- Joins a ball nut to the table it drives: 2,000 N either way. 600 a year.
- Datum: screw axis, below the table's centre; x along, y across, z up.
- Table underside at z = 18: holes for M4 at (±9.5, ±28), 4 mm dowels at (0, ±28). Two M6 fixture bolts may poke 5 below it at (0, ±13).
- Nut: 28 g6 body pointing +x from its flange face at x = −14. Six M5 screws on a 38 circle, at 0, ±45, 180 and ±135° from +y, reach 10 past that face.
- Grease port in the flange face, 3 mm, at y = −18.5, z = −7.7; feed it from the +x side through an M6 fitting.
- Room: guide blocks beyond x = ±15.5 where |y| exceeds 31; trough 56 wide below z = −6, floor at z = −22.
- Bore within 0.04 of position to the table face and dowels.

The guide blocks leave 31 mm, so the housing is 28 mm long with 1.5 mm free at each end. It is milled from 6061-T6. Top face, flange face and 28 H7 bore come from one set-up, so the nut sits square and at the right height. Bore and dowel holes are masked for anodising.

Thrust acts 18 mm below the table, a moment of 36 N m. I make the top 68 mm wide to take the table's screws, outside the bore. Two pressed dowels carry the shear at 80 MPa. The M4 screws hold the moment: at most 36,000 / 23.5 / 2, about 766 N each.

Below, the sides slope in to 36 mm at z = −19, which clears the trough's edges by over 1 mm and its floor by 3. A 3 mm duct runs straight through from the nut's port to an M6 thread. Two 6.6 mm reliefs, 5 mm deep, keep the fixture bolts off the housing.

The part in CadQuery (millimetres):

```python
"""Nut housing."""

import math
import cadquery as cq

PITCH = {3: 0.5, 4: 0.7, 5: 0.8, 6: 1.0}
CLEAR = {3: 3.4, 4: 4.5, 5: 5.5, 6: 6.6}
LEAD_IN = 0.4
THREAD_DEPTH = {3: 8, 4: 10, 5: 12, 6: 8}  # blind threads
SEAT_Z = 20
AXIS_Z = 26  # the screw's axis; like SEAT_Z, measured up from the underside of the slide's base
BLOCK_H = 24
NUT_D = 28
FLANGE_PCD = 38
FLANGE_HOLES = [(FLANGE_PCD / 2 * math.cos(math.radians(a)), FLANGE_PCD / 2 * math.sin(math.radians(a)))
                for a in (-45, 0, 45, 135, 180, 225)]
LUBE_D, LUBE_R, LUBE_ANGLE = 3, 20, 202.5  # the nut is ordered with its lube port in the flange's seat
LUBE_PORT = (LUBE_R * math.cos(math.radians(LUBE_ANGLE)), LUBE_R * math.sin(math.radians(LUBE_ANGLE)))
NUT_SCREWS = [(x, y) for y in (28, -28) for x in (9.5, -9.5)]
DOWELS = [(0, y) for _, y in NUT_SCREWS[::2]]
DOWEL_IN = 8
DOWEL_CORE = 3.8
DOWEL_TIGHT = 3.97
LOAD_M6 = [(x, y) for y in (13, -13) for x in (-52, 0, 52)]
DECK_Z = SEAT_Z + BLOCK_H
NUT_HOUSING_L = 28  # its H7 bore centres the nut's g6 body
RELIEFS, RELIEF_DEPTH = [(x, y) for x, y in LOAD_M6 if x == 0], 5  # room for the tips of the middle load bolts
NUT_HOUSING_OUTLINE = [(18, -19), (34, 6), (34, DECK_Z - AXIS_Z)]


def symmetric(half):
    return half + [(-y, z) for y, z in reversed(half)]


def drilled(tapped):
    """Depth of the core hole under a blind thread."""
    return THREAD_DEPTH[tapped] + 3 * PITCH[tapped]


def blind_hole(d, depth, mouth_d=0, mouth_depth=0, point=140):
    """A drilled hole with its point, and a tapped or reamed mouth, down from z = 0."""
    mouth = [(mouth_d / 2, 0), (mouth_d / 2, -mouth_depth), (d / 2, -mouth_depth)] if mouth_d else [(d / 2, 0)]
    return turned([(0, 0), *mouth, (d / 2, -depth), (0, -depth - d / 2 / math.tan(math.radians(point / 2)))])


def tapped_hole(m):
    return blind_hole(m - PITCH[m], drilled(m), m, THREAD_DEPTH[m])


def dowel_hole(d, depth):
    return blind_hole(DOWEL_CORE, depth + 2, d, depth)


def turned(profile):
    """A solid of revolution about z from (radius, z) corners."""
    return cq.Workplane("XZ").polyline(profile).close().revolve(360, (0, 0, 0), (0, 1, 0)).val()


def cut_holes(body, face, points, hole):
    """Cuts the hole into the body at points on a face's workplane."""
    return body.copyWorkplane(face).pushPoints(points).cutEach(lambda loc: hole.moved(loc), True)


top = cq.Workplane("XY", origin=(0, 0, DECK_Z - AXIS_Z))
flange_face = cq.Workplane("ZY", origin=(-NUT_HOUSING_L / 2, 0, 0))
lube_face = cq.Workplane("YZ", origin=(NUT_HOUSING_L / 2, 0, 0))

block = (
    cq.Workplane("YZ")
    .polyline(symmetric(NUT_HOUSING_OUTLINE)).close()
    .pushPoints([LUBE_PORT]).circle(LUBE_D / 2)
    .extrude(NUT_HOUSING_L / 2, both=True)
    .copyWorkplane(flange_face)
    .cskHole(NUT_D, NUT_D + 2 * LEAD_IN, 90)
)
block = cut_holes(block, lube_face, [LUBE_PORT], tapped_hole(6))
block = cut_holes(block, flange_face, [(z, y) for y, z in FLANGE_HOLES], tapped_hole(5))
block = cut_holes(block, top, NUT_SCREWS, tapped_hole(4))
block = cut_holes(block, top, DOWELS, dowel_hole(DOWEL_TIGHT, DOWEL_IN))
block = cut_holes(block, top, RELIEFS, blind_hole(CLEAR[6], RELIEF_DEPTH))

result = block
```
